- Closes the warm top of a helium-driven displacer in a cryopump. It carries the piston seal and a hollow central post.
- Heights are from the displacer's top rim.
- Displacer: M42 × 1.5 inside thread, 16 mm deep. A porous disc of 40 mm, 13 mm below the rim, must be held down.
- Post: M12 × 1, 16 mm of thread below a 2 mm relief, 16 mm shoulder seated at +10 mm. Helium enters through it and must spread over the porous disc.
- A loose driving cap lands on the top face, also at +10 mm.
- Cylinder: honed bore, 50 mm. Seal: two PTFE rings, each 2 mm wide and 50/47 mm across, backed by a 43 × 2.5 mm O-ring.
- Pull through the post: at most 1.8 kN (1.4 MPa on the cap's 1,261 mm² ring).
- Stroke 25 mm at 2.4 Hz, dry helium, near room temperature.
- It must unscrew for service.
- 400 a year.

The lid passes the post's pull into the displacer and keeps helium from bypassing the packing. It is turned from 6061-T6, which is light for a part that reverses 4.8 times a second, and anodised.

- **Post thread:** the hole is tapped right through, so all 16 mm engages. At 1.8 kN the shear is about 6 MPa (1,766 N over half of π × 11 × 16 mm²).
- **Flange:** 49.8 mm, so 0.1 mm clear of the bore all round.
- **Seal groove:** the 43 mm root leaves 2 mm for the 2.5 mm cord, a 20% squeeze that presses the rings outward. The width of 4.15 mm lets two 2 mm rings move. Lands of 2.9 mm remain on either side.
- **Spigot:** 13 mm long, so its end clamps the porous disc. A recess 32 mm wide and 5 mm deep spreads the gas and leaves a rim to press on.
- **Thread relief:** 3 mm wide, so the flange seats flat.
- **Spanner holes:** two, 4 mm across, 32 mm apart. They are blind, so no gas leaks through them.

The model, in CadQuery:

```python
"""Displacer lid."""

import cadquery as cq

RUN = 0.2
LEAD_IN = 1
M12 = (12, 1)
M42 = (42, 1.5)
PISTON_BACKING = (43, 2.5)
BORE1 = 50
LID_T, LID_SPIGOT, PLENUM_D, PLENUM_H, SPANNER_HOLE, SPANNER_R = 10, 13, 32, 5, 4, 16
SEAL_GROOVE = 4.15
SPANNER_XY = [(0, SPANNER_R), (0, -SPANNER_R)]


def relief(thread):
    """Diameter and width of the groove that ends an outside thread."""
    return thread[0] - 1.5 * thread[1], 2 * thread[1]


neck, width = relief(M42)

groove = (
    cq.Workplane("XY", origin=(0, 0, LID_T / 2))
    .circle(BORE1 / 2)
    .circle(PISTON_BACKING[0] / 2)
    .extrude(SEAL_GROOVE / 2, both=True)
)

result = (
    cq.Workplane("XY")
    .circle((BORE1 - RUN) / 2)
    .extrude(LID_T)
    .faces("<Z")
    .workplane()
    .circle(neck / 2)
    .extrude(width)
    .faces("<Z")
    .workplane()
    .circle(M42[0] / 2)
    .extrude(LID_SPIGOT - width)
    .faces("<Z or >Z")
    .edges()
    .chamfer(LEAD_IN)
    .faces("<Z")
    .workplane()
    .cboreHole(M12[0], PLENUM_D, PLENUM_H)
    .cut(groove)
    .faces(">Z")
    .workplane(origin=(0, 0, LID_T))
    .pushPoints(SPANNER_XY)
    .hole(SPANNER_HOLE, SPANNER_HOLE)
)
```
